A bench coil winder of about 9 kg needs a base, 2,000 a year, that carries its housing and motor in one plane 25 mm above the bench. From the middle of the front edge (x right, y rearward), the housing's flat sole covers x ±68, y 43 to 136 and takes M6 screws at (±48, 55) and (±35, 128.5), the motor bracket takes M6 at x -34.5 and 44.5, y 164 and 230, and a cable clip takes M4 at (-64, 246). The spindle reaches out to the left, where a hand may press down with 50 N at x -195 and the wire pulls forward with 15 N, so the base must stand steady on a slightly crowned bench, accept bench screws, and stay within x ±110 and 300 mm of depth.

Weight is useful here and the shape is ribbed, so I choose grey iron, sand cast. At 180 mm wide, the machine's 88 N acts 90 mm inside the left edge and resists tipping with 7.9 N m; the hand gives 50 × 0.105 = 5.3.

The base is 270 mm deep. Its deck and side walls are about 6 mm thick. A 5 mm cross rib runs through each pair of M6 bosses, which are 16 mm across, so the screws pull on ribs and not on bare deck. The hollow opens downward with 2° of draft and needs no core.

Only the seats and the feet need to be flat. Four pads stand 1 mm above the deck, so the mill cuts them and leaves the rest of the top as cast. The underside is relieved between the corners, and the base stands on four feet. These are milled too, in one plane, because four iron feet left as cast would rock. Four 5.5 mm holes on 160 x 250 mm take the bench screws for heavy wire.

CAD program (build123d, mm):

```python
"""Base."""

from build123d import *

BASE_W, BASE_D, BASE_H, BASE_R, BASE_EDGE, BASE_PAD = 180, 270, 25, 3, 1.5, 1
DECK_Z = BASE_H - BASE_PAD
PARTING_Z = DECK_Z - BASE_EDGE
BASE_WALL, BASE_RIB, BASE_BOSS, SOLE_PAD, CRADLE_PAD, PAD_DRAFT = 6, 5, 16, (136, 20), (21, 96), 45
FRONT_FOOT, FRONT_RELIEF, SIDE_FOOT, SIDE_RELIEF, FOOT_RAMP = 31, 7, 35, 3, 4
BENCH_HOLE, BENCH_INSET = 5.5, 10  # it stands free for fine wire, and is screwed to the bench for pulls over 5 N
HOUSING_Y = 19
SOLE_SCREWS = [(-48, 36), (48, 36), (-35, 109.5), (35, 109.5)]
MOTOR_Y = 197
PAD_X = 5
CRADLE_BOLTS = (79, 66)
CORD_CLIP_AT = (-64, 246)


def grid(pitch, count=(2, 2), centre=(0, 0)):
    """Points in rows about a centre, from the lower left."""
    return [(centre[0] + (i - (count[0] - 1) / 2) * pitch[0], centre[1] + (j - (count[1] - 1) / 2) * pitch[1])
            for j in range(count[1]) for i in range(count[0])]


MOTOR_BOLTS = grid(CRADLE_BOLTS, centre=(PAD_X, MOTOR_Y))
BASE_TAPS = [(x, HOUSING_Y + y) for x, y in SOLE_SCREWS] + MOTOR_BOLTS
BASE_PADS = [((0, y), SOLE_PAD) for x, y in BASE_TAPS[:4:2]] + [((x, MOTOR_Y), CRADLE_PAD) for x, y in MOTOR_BOLTS[:2]]
BENCH_HOLES = grid((BASE_W - 2 * BENCH_INSET, BASE_D - 2 * BENCH_INSET), centre=(0, BASE_D / 2))


def outline(points, plane=Plane.XZ):
    """A polygon; a third number rounds that corner."""
    clockwise = sum((b[0] - a[0]) * (b[1] + a[1]) for a, b in zip(points, points[1:] + points[:1])) > 0
    with BuildSketch(plane) as section:
        Polygon(*[point[:2] for point in (points[::-1] if clockwise else points)], align=None)
        for point in points:
            if len(point) == 3:
                fillet(section.vertices().sort_by_distance((*point[:2], 0))[0], point[2])
    return section.sketch


def base_casting():
    arch, roof = BASE_W / 2 - FRONT_FOOT, DECK_Z - BASE_WALL
    with BuildPart() as base:
        with BuildSketch(Plane(origin=(0, BASE_D / 2, PARTING_Z))) as parting:
            RectangleRounded(BASE_W, BASE_D, BASE_R)
        extrude(amount=BASE_EDGE, both=True)
        fillet(base.edges().group_by(Axis.Z)[-1], BASE_EDGE)
        split(bisect_by=Plane.XY.offset(PARTING_Z))
        extrude(parting.sketch, amount=-PARTING_Z, taper=1)
        # Hollow underside, with a cross rib through each pair of screw bosses
        with BuildSketch() as pockets:
            with Locations((0, BASE_D / 2)):
                Rectangle(BASE_W - 2 * BASE_WALL, BASE_D - 2 * BASE_WALL)
            with Locations(*BENCH_HOLES):
                Rectangle(BASE_BOSS, BASE_BOSS, mode=Mode.SUBTRACT)
            with Locations(*[(0, y) for y in sorted({y for x, y in BASE_TAPS})]):
                Rectangle(BASE_W, BASE_RIB, mode=Mode.SUBTRACT)
            with Locations(*BASE_TAPS):
                Circle(BASE_BOSS / 2, mode=Mode.SUBTRACT)
            fillet(pockets.vertices(), 5)
        extrude(amount=roof, mode=Mode.SUBTRACT)
        draft(base.faces().filter_by_position(Axis.Z, roof / 2 - 0.1, roof / 2 + 0.1), Plane.XY, -2)
        fillet(base.edges().filter_by_position(Axis.Z, roof - 0.1, roof + 0.1), 3)
        # Reliefs between the corner feet
        extrude(outline([(-arch, 0), (arch, 0), (arch - FOOT_RAMP, FRONT_RELIEF, 3), (FOOT_RAMP - arch, FRONT_RELIEF, 3)]),
                amount=-BASE_D, mode=Mode.SUBTRACT)
        extrude(outline([(SIDE_FOOT, 0), (BASE_D - SIDE_FOOT, 0), (BASE_D - SIDE_FOOT - FOOT_RAMP, SIDE_RELIEF, 3),
                         (SIDE_FOOT + FOOT_RAMP, SIDE_RELIEF, 3)], Plane.YZ), amount=BASE_W, both=True, mode=Mode.SUBTRACT)
        with BuildSketch(Plane.XY.offset(DECK_Z)):  # milled pads under the housing's sole and the motor bracket's feet
            for centre, size in BASE_PADS:
                with Locations(centre):
                    RectangleRounded(*size, 5)
        extrude(amount=BASE_PAD, taper=PAD_DRAFT)
    return base.part


with BuildPart() as base:
    add(base_casting())
    with Locations(*BENCH_HOLES):
        Hole(BENCH_HOLE / 2)
    with Locations(*BASE_TAPS):
        Hole(6 / 2)  # M6
    with Locations(CORD_CLIP_AT):
        Hole(4 / 2)  # M4

result = base.part
```
